A skid-steered robot of 80 kg needs a short axle that carries and drives one wheel; 600 are needed a year. Measured outward from the chassis wall's outer face, it joins a coupling (bore 18, two opposite 6 mm keyways, −22 to −2), two 6204 bearings (20 × 47 × 14, at 2 to 16 and 26 to 40), and a wheel hub (bore 20, one 6 mm keyway, 40 to 67) held by a 3 mm washer and an M16 × 1.5 nut, 8 high. The wheel's middle plane lies at 53 and its tread at radius 140; the worst load there is 390 N upward with 310 N sideways, and the drive peaks at 48 N m, outdoors and with frequent reversals.

Bending decides the material. At the start of the hub's key seat the moment is 310 × 0.14 + 390 × 0.01 = 47 N m. The keyed 20 mm section has a modulus of about 640 mm³, so it sees 74 MPa, reversed at every turn of the wheel. The peak torque adds 34 MPa of shear there, which makes an equivalent stress of 94 MPa. Turned 42CrMo4 carries that with a good margin; phosphating protects it.

A 26 mm collar fills the 10 mm between the bearings. Each bearing is pressed on from its own end and stops there. The inner end is therefore only 18 mm, and the hub seat is 0.04 under 20. The nut clamps the hub and the outer bearing's inner ring against the collar; a 13.7 mm relief under the hub's end lets the thread run out.

The coupling only slides on, and on the thinner end, so two opposite keys share its torque. The hub has one, as the nut's clamping helps it. All seats suit 6 × 6 × 20 keys. Both bearing seats are ground in one holding, which keeps them in line.

The model, in build123d:

```python
"""Stub axle."""

from build123d import *

UP = (0, 0, 1)
RIGHT = (1, 0, 0)
KEY_W = 6
KEY_SUNK = 3.5
AXLE_KEY_L = 20
SLIP = 0.04
LEAD_IN = 0.5
OUTPUT_Z = -22
AXLE_END = 18
AXLE_D = 20
AXLE_BEARING_W = 14
AXLE_BEARINGS = (2, 26)
AXLE_KEYS = (-9.5, 53)
HUB_Z = 40
HUB_END = 67
AXLE_TIP = 80


def at(point, way=UP, x=None):
    """A place whose z points along way: out of the work, for a key seat."""
    return Plane(point, x_dir=x, z_dir=way).location


def within(frames, places):
    return [f * p for f in (frames if isinstance(frames, list) else [frames]) for p in (places if isinstance(places, list) else [places])]


def key_places(d, *levels):
    return [at((d / 2 - KEY_SUNK, 0, z), RIGHT, UP) for z in levels]


HALF_TURN = Rot(0, 0, 180)
BOTH_ENDS = [HALF_TURN, Location()]
AXLE_KEY_SEATS = within(BOTH_ENDS, key_places(AXLE_END, AXLE_KEYS[0])) + key_places(AXLE_D, AXLE_KEYS[1])


def corners_at(sketch, *points):
    return [sketch.vertices().sort_by_distance((*p, 0))[0] for p in points]


def turned(*steps):
    """The half section of a piece that is turned about z: corners as (diameter, z) or (diameter, z, chamfer)."""
    with BuildSketch(Plane.XZ) as sketch:
        Polygon(*[(d / 2, z) for d, z, *_ in steps], align=None)
        for d, z, *edge in steps:
            if edge:
                chamfer(corners_at(sketch, (d / 2, z)), edge[0])
    return sketch.sketch


def key_seats(places, length):
    with BuildSketch(*places) as seats:
        SlotOverall(length, KEY_W)
    extrude(seats.sketch, KEY_W + 1, mode=Mode.SUBTRACT)


inner, outer = AXLE_BEARINGS
with BuildPart() as axle:
    revolve(turned((0, OUTPUT_Z + 1), (AXLE_END - SLIP, OUTPUT_Z + 1, 1), (AXLE_END - SLIP, inner - 1), (AXLE_D, inner - 1, LEAD_IN), (AXLE_D, inner + AXLE_BEARING_W),
                   (26, inner + AXLE_BEARING_W), (26, outer), (AXLE_D, outer), (AXLE_D, HUB_Z), (AXLE_D - SLIP, HUB_Z + 1), (AXLE_D - SLIP, HUB_END - 2, LEAD_IN),
                   (13.7, HUB_END - 2), (13.7, HUB_END + 2), (16, HUB_END + 2), (16, AXLE_TIP, 1), (0, AXLE_TIP)), Axis.Z)  # M16 x 1.5
    key_seats(AXLE_KEY_SEATS, AXLE_KEY_L)

result = axle.part
```
